- What it does: carries a row of clip-on breakers and meters inside a distribution board.
- Devices: 18 modules of 18 mm, 324 mm in all, with clips for a top hat rail to IEC 60715, TH 35-7.5. A full row weighs 25 N.
- Datum: middle of the rail's back face, x along the rail.
- Supports: three flat seats at x 0 and ±150 mm, between guides 27.4 mm apart.
- Screws: 4.2 mm, with 8 mm heads, at x ±150; heads must stay clear of the devices.
- Free length between the housing's end walls: 363 mm.
- Indoors, -25 to +50 °C.
- 50,000 needed a year.

The standard gives the section: 35 mm over the lips, 7.5 mm high, 1 mm thick, with a 27 mm trough that drops between the guides. That leaves length, fixing holes, material and process.

A constant section at 50,000 a year suits roll forming from coil. Galvanised DX51D bends to the 0.8 mm inside radius and needs no later coating for dry indoor use.

The length is 326 mm, 2 mm more than the full row. Slots are punched in the flat strip before forming. There are 13, each 15 x 5.3 mm, at a 25 mm pitch, so the outermost fall at x ±150, on the screws. Their length takes up moulding scatter between the two bosses. They lie along the middle of the trough, clear of the bends, and the screw heads sit down in it, behind the devices.

The model, in CadQuery:

```python
"""Rail. Top hat rail IEC 60715 TH 35-7.5"""

import cadquery as cq

RAIL_W, RAIL_H, RAIL_T, RAIL_TROUGH, RAIL_R, RAIL_L = 35, 7.5, 1, 27, 0.8, 326
RAIL_SLOT, RAIL_PITCH, RAIL_SLOTS = (15, 5.3), 25, 13

web, under_lip = RAIL_TROUGH / 2, RAIL_H - RAIL_T
section = [(web, 0), (web, under_lip), (RAIL_W / 2, under_lip), (RAIL_W / 2, RAIL_H), (web - RAIL_T, RAIL_H), (web - RAIL_T, RAIL_T)]
rail = (
    cq.Workplane("YZ")
    .polyline(section + [(-y, z) for y, z in reversed(section)])
    .close()
    .extrude(RAIL_L / 2, both=True)
)
for y, z, radius in ((web - RAIL_T, RAIL_T, RAIL_R), (web, under_lip, RAIL_R), (web, 0, RAIL_R + RAIL_T), (web - RAIL_T, RAIL_H, RAIL_R + RAIL_T)):
    rail = (
        rail.edges("|X")
        .filter(lambda e: abs(abs(e.Center().y) - y) < 1e-3 and abs(e.Center().z - z) < 1e-3)
        .fillet(radius)
    )

slots = (
    cq.Workplane("XY")
    .rarray(RAIL_PITCH, 1, RAIL_SLOTS, 1)
    .slot2D(*RAIL_SLOT)
    .extrude(RAIL_T)
)

result = rail.cut(slots)
```
